In a small screw-driven slide, a sprung plastic follower rides in the screw's groove. When the slide stalls, the groove's flanks push the follower out with up to 1.8 N. A part is needed that stops it.

Datum: midway between the two fixing screws, on top of the spring's foot; X towards the lead screw.

1. The foot under it spans X = ±3.5, Y = ±6, and must be clamped over its whole length, up to the spring's bend.
2. The fixing screws are 2.2 mm tapping screws at Y = ±3.5.
3. The follower has two ribs at X = 16.5 to 19.5, centred at Y = ±4.75 and 2.5 mm wide. Their tops lie 0.1 mm below the datum plane.
4. The teeth are 0.35 mm deep in the groove, and at least half of that must remain.
5. Room: 2.4 mm above the datum plane near X = -3, and 7 mm to either side in Y.
6. 20,000 a year.

A flat strip does both jobs, so I blank it from 0.8 mm galvanised steel in one stroke, with no bends.

It runs from X = -3.5 to 19.5 and is 12 mm wide. The rear part covers the spring's whole foot, so the leaf bends where it should and not at the screws. The front part ends level with the ribs and covers both, so the follower cannot tilt out on one side.

Taken as a cantilever of 18 mm from the screws, it bends by 1.8 x 18³ / (3 x 200,000 x 0.512) = 0.034 mm. With the 0.1 mm gap the teeth rise 0.13 mm, and 0.22 of their 0.35 mm stays in the groove. Across the two holes the stress is 1.8 x 18 / 0.77 = 42 MPa, far below yield.

The holes are 2.4 mm for the 2.2 mm screws, and the corners have a 1 mm radius.

The model, in build123d:

```python
"""Follower keeper. Origin between the two screws. It clamps the leaf's foot up to the bend, and keeps the teeth in the groove when the axis homes."""

from build123d import *

CORNER_R = 1
M2_CLEAR = 2.4
SCREW_X = 39
FOLLOWER_W = 12
FOLLOWER_SCREW_X = 21
FOLLOWER_SCREW_PITCH = 7
FOOT_L = 7
KEEPER_T = 0.8
KEEPER_RIB_L = 3


def span(x0, x1, y0, y1):
    """A rectangle by its edges."""
    with BuildSketch() as sketch:
        with Locations(((x0 + x1) / 2, (y0 + y1) / 2)):
            Rectangle(abs(x1 - x0), abs(y1 - y0))
    return sketch.sketch


KEEPER_END = SCREW_X - FOLLOWER_SCREW_X + KEEPER_RIB_L / 2

with BuildPart() as keeper:
    with BuildSketch() as outline:
        add(span(-FOOT_L / 2, KEEPER_END, -FOLLOWER_W / 2, FOLLOWER_W / 2))
        fillet(outline.vertices(), CORNER_R)
    extrude(amount=KEEPER_T)
    with GridLocations(0, FOLLOWER_SCREW_PITCH, 1, 2):
        Hole(M2_CLEAR / 2)

result = keeper.part
```
